An air spring in a wearable back support hangs from a flat plate, and this bracket joins the two; it must carry 600 N along the spring's axis in work and 900 N in test, outdoors. The spring ends in a flat 32 mm head with a central boss, 13 mm across and 4.5 mm high, an M8 thread inside it and a 24 mm washer above, and the plate's face lies parallel to the axis, 29 mm away, with two M5 threads 46 mm apart and 22 mm below the head's face. A clamp block, 60 mm wide and reaching from 7 to 37 mm below that face, goes under the same M5 screws on the spring's side; it is 2.4 mm thick at its middle and needs 0.3 mm of play round the spring's 42.6 mm cover. We build 1,000 a year.

The load turns a corner from the spring's end to the plate, so I use a folded angle, laser-cut from 5052-H32 sheet and anodised. Cover, play and clamp take 24 of the 29 mm, which leaves room for 5 mm of sheet.

The pull acts 26.5 mm from the middle of the leg. At 900 N that is 23.9 Nm. The full 60 × 5 mm section sees 95 MPa, and the 49 mm left beside the two screw holes 117 MPa even without the clamp's help, against a yield of 193 MPa. The inside bend radius is 6.5 mm.

The flange has a 13.6 mm hole that centres on the boss. The boss is 0.5 mm shorter than the sheet is thick, so the washer clamps the flange and not the boss. A round nose of 19 mm radius covers the head. The leg ends 37 mm down, flush with the clamp, which so backs it over its flat length, and its two holes are 5.5 mm for the M5 screws.

The model, in FreeCAD:

```python
"""Hanger. The muscle is the air spring, and the saddle is the clamp block."""

import math

import FreeCAD as App
import Part
from FreeCAD import Vector

MUSCLE_L = 210
PILOT_D = 13
PILOT_PLAY = 0.6
PLATE_T = 5
BEND_R = 6.5
UPPER_OFF = 29
HANGER_W, HANGER_LEG, NOSE_R = 60, 37, 19  # the hanger's leg lies under the saddle
HANGER_FACE = UPPER_OFF - PLATE_T
SADDLE_SCREW_X = 23
SADDLE_Y = 188
SADDLE_CLEAR = 5.5


def sin(degrees):
    return math.sin(math.radians(degrees))


def cos(degrees):
    return math.cos(math.radians(degrees))


def flange_outline(width, face_y, nose_r):
    """Seen down the muscle's axis, from a plate's bend to its round nose."""
    root = face_y - BEND_R
    lean = math.degrees(math.atan2(root, width / 2) - math.acos(nose_r / math.hypot(root, width / 2)))
    x, y = nose_r * cos(lean), nose_r * sin(lean)
    sides = Part.makePolygon([Vector(x, y, 0), Vector(width / 2, root, 0), Vector(-width / 2, root, 0), Vector(-x, y, 0)])
    nose = Part.Arc(Vector(-x, y, 0), Vector(0, -nose_r, 0), Vector(x, y, 0)).toShape()
    return Part.Face(Part.Wire(sides.Edges + [nose]))


def knee(width, face_y, top_z):
    """The section where a plate's bend begins, and the bend's axis."""
    y = face_y - BEND_R
    section = Part.Face(Part.makePolygon([
        Vector(-width / 2, y, top_z - PLATE_T),
        Vector(width / 2, y, top_z - PLATE_T),
        Vector(width / 2, y, top_z),
        Vector(-width / 2, y, top_z),
        Vector(-width / 2, y, top_z - PLATE_T),
    ]))
    return section, Vector(0, y, top_z - PLATE_T - BEND_R), Vector(-1, 0, 0)


def hanger_flange():
    flange = flange_outline(HANGER_W, HANGER_FACE, NOSE_R).extrude(Vector(0, 0, PLATE_T))
    return flange.cut(Part.makeCylinder((PILOT_D + PILOT_PLAY) / 2, PLATE_T + 2, Vector(0, 0, -1)))


def hanger_leg():
    leg = Part.makeBox(HANGER_W, PLATE_T, HANGER_LEG - BEND_R, Vector(-HANGER_W / 2, HANGER_FACE, -HANGER_LEG))
    corners = [
        e for e in leg.Edges
        if abs(e.CenterOfMass.z + HANGER_LEG) < 1e-4 and abs(abs(e.CenterOfMass.x) - HANGER_W / 2) < 1e-4
    ]
    leg = leg.makeFillet(2, corners)
    for side in (-1, 1):
        screw = Vector(side * SADDLE_SCREW_X, HANGER_FACE - 1, SADDLE_Y - MUSCLE_L)
        leg = leg.cut(Part.makeCylinder(SADDLE_CLEAR / 2, PLATE_T + 2, screw, Vector(0, 1, 0)))
    return leg


section, centre, direction = knee(HANGER_W, HANGER_FACE, PLATE_T)
bend = section.revolve(centre, direction, 90)
hanger = hanger_flange().multiFuse([bend, hanger_leg()]).removeSplitter()

result = hanger
Part.show(result)
```
